The crank of a meat press slips onto this shaft for its powerful speed, and the shaft must drive a 46-tooth gear, 14 mm wide, of module 1.5, 20° pressure angle and -0.3 profile shift, at 44.25 mm centres. Measured from the inner end of the first bearing: 16 mm bearings (15.96 mm when fitted) cover 0 to 15 and 51.5 to 66.5 mm, the gear 19 to 33 mm, a 1.5 mm thrust washer follows the first bearing, and a 17 mm stack of washers and brake spring, pressing with 130 N, must fit before the second. The frame ends at 69.5 mm, and the crank's socket, a 14 mm bore with six ribs of 6 mm diameter centred at 8.7 mm radius, covers 83 to 98 mm; the hand pushes with up to 130 N at 170 mm radius, centred at 220 mm, and wet hands and washing reach the outer end.

The centres and the gear's 46 teeth call for a 13-tooth pinion. I cut it into the shaft, as a separate one would leave little metal around a 16 mm bore. A +0.3 shift avoids undercut and lifts the tooth roots to 16.65 mm, above the 15.91 mm journal, so the hob runs out freely.

The pinion is 18 mm wide, from 16.5 to 34.5 mm, which leaves exactly the 17 mm for the brake stack.

The outer end is 13.7 mm across with six flutes, 0.15 mm clear of the socket on the radius. A round core of 11.1 mm remains. The hand gives 22 Nm of torque, and 130 N × 147 mm = 19 Nm of bending where the flutes end: 82 MPa in shear and 142 MPa in bending. Hardened 420 stainless takes that and resists washing.

A 1.5 mm lead-in reaches below the flutes' floors and helps the socket find its place. Centre holes at both ends carry the shaft through turning, hobbing and grinding.

The part in FreeCAD (millimetres):

```python
"""Slow shaft."""

import FreeCAD as App
import Part
from FreeCAD import Vector
from math import acos, cos, pi, radians, sin, tan

HALF = 81
MODULE = 1.5
PINION = 13
SHIFT = 0.3
BACKLASH = 0.15
PRESSURE = 20
PITCH = pi * MODULE
SHAFT_D, SHAFT_END = 16, 112
RUN = 0.09  # pressing closes the bushes by 0.04 of this
SPLINE_D, SPLINE_L, FLUTES, FLUTE_D, FLUTE_AT = 14, 25, 6, 6, 8.7
SPLINE_PLAY, SPLINE_LEAD = 0.15, 1.5  # the lead-in reaches below the flutes' floors
CENTRE_DEPTH = 3.5  # 60 degree centre holes
BUSH_L = 15
BUSH_SINK = 0.5
SLOW_PINION_W = 18
THRUST_T = 1.5
BRAKE_L = 14
OUTER_BUSH_X = HALF - BUSH_SINK - BUSH_L
BRAKE_X = OUTER_BUSH_X - THRUST_T - BRAKE_L
SLOW_PINION_X = BRAKE_X - THRUST_T - SLOW_PINION_W
SLOW_BUSH_X = SLOW_PINION_X - THRUST_T - BUSH_L


def spur(teeth, shift):
    """Involute outline with a tooth on +x."""
    pitch_r, angle = MODULE * teeth / 2, radians(PRESSURE)
    base, root, tip = pitch_r * cos(angle), pitch_r + MODULE * (shift - 1.25), pitch_r + MODULE * (shift + 1)
    half = (PITCH / 2 + 2 * shift * MODULE * tan(angle) - BACKLASH) / (2 * pitch_r) + tan(angle) - angle
    radii = [base + (tip - base) * (k / 5) ** 2 for k in range(6)]

    def polar(r, turn):
        return Vector(r * cos(turn), r * sin(turn), 0)

    def flank(r, side, turn):
        roll = acos(min(base / r, 1))
        return polar(r, turn + side * (half - tan(roll) + roll))

    def involute(points):
        curve = Part.BSplineCurve()
        curve.interpolate(points)
        return curve

    step = 2 * pi / teeth
    outline = []
    for k in range(teeth):
        turn = k * step
        outline += [
            Part.LineSegment(flank(root, -1, turn), flank(base, -1, turn)),
            involute([flank(r, -1, turn) for r in radii]),
            Part.Arc(flank(tip, -1, turn), polar(tip, turn), flank(tip, 1, turn)),
            involute([flank(r, 1, turn) for r in reversed(radii)]),
            Part.LineSegment(flank(base, 1, turn), flank(root, 1, turn)),
            Part.Arc(flank(root, 1, turn), polar(root, turn + step / 2), flank(root, -1, turn + step)),
        ]
    return Part.Wire([curve.toShape() for curve in outline])


def shaft_profile(start, journal_end):
    """(radius, z) along a pinion shaft; z is 14 at the inner end of the first bearing and grows toward the crank."""
    journal, drive = (SHAFT_D - RUN) / 2, SPLINE_D / 2 - SPLINE_PLAY
    return [(journal - 1, start), (journal, start + 1),
            (journal, journal_end - 1), (drive, journal_end), (drive, SHAFT_END - SPLINE_LEAD), (drive - SPLINE_LEAD, SHAFT_END)]


SLOW_SHAFT = (SLOW_BUSH_X, SLOW_PINION_X, SLOW_PINION_X + SLOW_PINION_W, HALF)


def pinion_shaft(start, teeth_from, teeth_to, journal_end):
    r, deep = CENTRE_DEPTH * tan(radians(30)), CENTRE_DEPTH
    profile = [(0, start + deep), (r, start), *shaft_profile(start, journal_end), (r, SHAFT_END), (0, SHAFT_END - deep)]
    points = [Vector(x, 0, z) for x, z in profile]
    shaft = Part.Face(Part.makePolygon(points + points[:1])).revolve(Vector(0, 0, 0), Vector(0, 0, 1), 360)

    pinion = Part.Face(spur(PINION, SHIFT)).extrude(Vector(0, 0, teeth_to - teeth_from))
    pinion.translate(Vector(0, 0, teeth_from))

    flute = Part.makeCylinder(FLUTE_D / 2, SPLINE_L, Vector(FLUTE_AT - SPLINE_PLAY, 0, SHAFT_END - SPLINE_L))
    flutes = [flute.rotated(Vector(0, 0, 0), Vector(0, 0, 1), k * 360 / FLUTES) for k in range(FLUTES)]
    return shaft.fuse(pinion).cut(flutes)


result = pinion_shaft(*SLOW_SHAFT)
Part.show(result)
```
